- Carries a hand knob's turn to the lead screw that sets a mower's cutting height.
- Datum: the gear's underside, on its own axis; mm.
- Drives a nylon pinion, module 1, 16 teeth, 56 away, from −0.5 to 7. One turn of the gear must give six of the pinion.
- Lower bearing: plain hole of 14.25, from −5 to −0.4. Upper: the same size, from 8 to 15, with an O-ring at its top.
- The knob sits from 15.3 to 24. Its bore is 14.1 at the foot, with flats 5.6 and 5.1 from the axis, so it fits one way only; bore and flats narrow upward by 0.6° a side. A 3.9 thread-forming screw holds it, 10.6 deep in the shaft.
- Fixed posts stand 51.5 from the axis, and the body of a switch 51, from 4 up.
- Hand torque up to 2 N m, 300° of turn, a few times a month.
- No lubrication; 20,000 yearly.

Six to one with a 16-tooth pinion gives 96 teeth, 98 across the tips, which clears the posts by 2.5 and the switch by 2. Acetal runs dry against nylon and in plain holes, and moulding gives teeth and shaft in one piece.

The face is 6.5 wide. At 2 N m the tooth force is 2,000/48 = 42 N, and the root stress about 42/(6.5 × 0.44) = 15 MPa, low for acetal.

Behind the teeth the gear is only a 2.6 mm web with six ribs, so it cools evenly and stays round. The shaft is hollow from below for the same reason, up to 9.5, with a wall of 2.4, or 3.8 at the collar. Above that it is solid but for the screw's hole, with up to 5.5 of acetal round it, and cools more slowly: look for voids there, and for sinks where the O-ring runs, in the first mouldings.

A collar round the shaft ends at 7.9, just under the upper bearing. Together with the web it leaves 0.5 of end play. Above, two unequal flats match the knob, so its pointer cannot be fitted the wrong way round. A 3.1 hole in the end takes the knob's screw.

The part in CadQuery (millimetres):

```python
"""Height gear, on its own axis. Its underside, the brief's datum, lies at z = 169 here. Its shaft rises through the upper bearing into the knob."""

import math
import cadquery as cq

CUT_HEIGHT, CUT_RANGE = 30, (20, 60)
CONSOLE_Z = 184
BIG_PILOT = 3.1
CUP_TOP = 134
CEILING_Z = CUP_TOP + CUT_RANGE[1] - CUT_HEIGHT
MODULE = 1
GEAR_TEETH = 96
GEAR_Z, GEAR_W, KNOB_SHAFT, KNOB_SEAT = 169, 6.5, 14, 193
KNOB_FLATS = (-5.5, 5)  # unequal, so that the knob goes on one way only


def slope(degrees):
    return math.tan(math.radians(degrees))


def polar(r, degrees):
    return r * math.cos(math.radians(degrees)), r * math.sin(math.radians(degrees))


def turned(profile):
    """A profile (r, z) revolved about z."""
    return cq.Workplane("XZ").polyline(profile).close().revolve(360, (0, 0, 0), (0, 1, 0))


def pin(d, z0, z1, draft=0.0):
    """A round core pin on the axis: d across at z0, narrowing toward z1 by the draft."""
    r1 = d / 2 - abs(z1 - z0) * slope(draft)
    return cq.Solid.makeCone(d / 2, r1, abs(z1 - z0), cq.Vector(0, 0, z0), cq.Vector(0, 0, math.copysign(1, z1 - z0)))


def hole(d, mouth, floor):
    """A cored hole on the axis: d across half-way down, with the least draft."""
    return pin(d + abs(floor - mouth) * slope(0.6), mouth, floor, 0.6)


def spur(teeth, z, backlash=0.2):
    """The outline of a 20 degree involute gear, with a tooth on +x."""
    pitch = MODULE * teeth / 2
    base, root, tip = pitch * math.cos(math.radians(20)), pitch - 1.25 * MODULE, pitch + MODULE

    def involute(r):
        return math.sqrt(max((r / base) ** 2 - 1, 0)) - math.acos(min(base / r, 1))

    def point(r, k, way):
        half = math.degrees((math.pi * MODULE - backlash) / (4 * pitch) + involute(pitch) - involute(r))
        return polar(r, k * 360 / teeth + way * half)

    profile = cq.Workplane("XY", origin=(0, 0, z)).moveTo(*point(root, 0, -1))
    for k in range(teeth):
        profile = (
            profile.threePointArc(point(pitch, k, -1), point(tip, k, -1))
            .lineTo(*point(tip, k, 1))
            .threePointArc(point(pitch, k, 1), point(root, k, 1))
        )
        if k < teeth - 1:
            profile = profile.lineTo(*point(root, k + 1, -1))
    return profile.close()


rim, shaft = MODULE * GEAR_TEETH / 2 - 4, KNOB_SHAFT / 2

gear = spur(GEAR_TEETH, GEAR_Z).extrude(GEAR_W)
gear = gear.cut(pin(2 * rim, GEAR_Z + GEAR_W, GEAR_Z + 2.6, 2))

spokes = (
    cq.Workplane("XY", origin=(0, 0, GEAR_Z + 2))
    .polarArray(rim / 2 + 2.5, 0, 360, 6)
    .rect(rim - 3, 1.8)
    .extrude(GEAR_W - 2.5, taper=1)
)
gear = gear.union(spokes)

gear = gear.union(turned([
    (0, CEILING_Z + 0.5), (shaft - 0.5, CEILING_Z + 0.5), (shaft - 0.05, CEILING_Z + 1),
    (shaft, GEAR_Z), (shaft, GEAR_Z + 1), (shaft + 1.3, GEAR_Z + 1), (shaft + 1.2, GEAR_Z + 7.9),
    (shaft + 0.02, GEAR_Z + 7.9), (shaft - 0.14, KNOB_SEAT - 0.5), (shaft - 0.6, KNOB_SEAT), (0, KNOB_SEAT),
]))

for x in KNOB_FLATS:
    z = CONSOLE_Z + 0.3
    outer = x + math.copysign(4, x)
    top = x - math.copysign((KNOB_SEAT - z) * slope(0.6), x)
    flat = (
        cq.Workplane("XZ")
        .polyline([(x, z), (outer, z), (outer, KNOB_SEAT), (top, KNOB_SEAT)])
        .close()
        .extrude(KNOB_SHAFT / 2, both=True)
    )
    gear = gear.cut(flat)

gear = gear.cut(hole(BIG_PILOT, KNOB_SEAT, KNOB_SEAT - 12))
gear = gear.cut(pin(KNOB_SHAFT - 4.8, CEILING_Z + 0.5, KNOB_SEAT - 14.5, 1))

result = gear
```
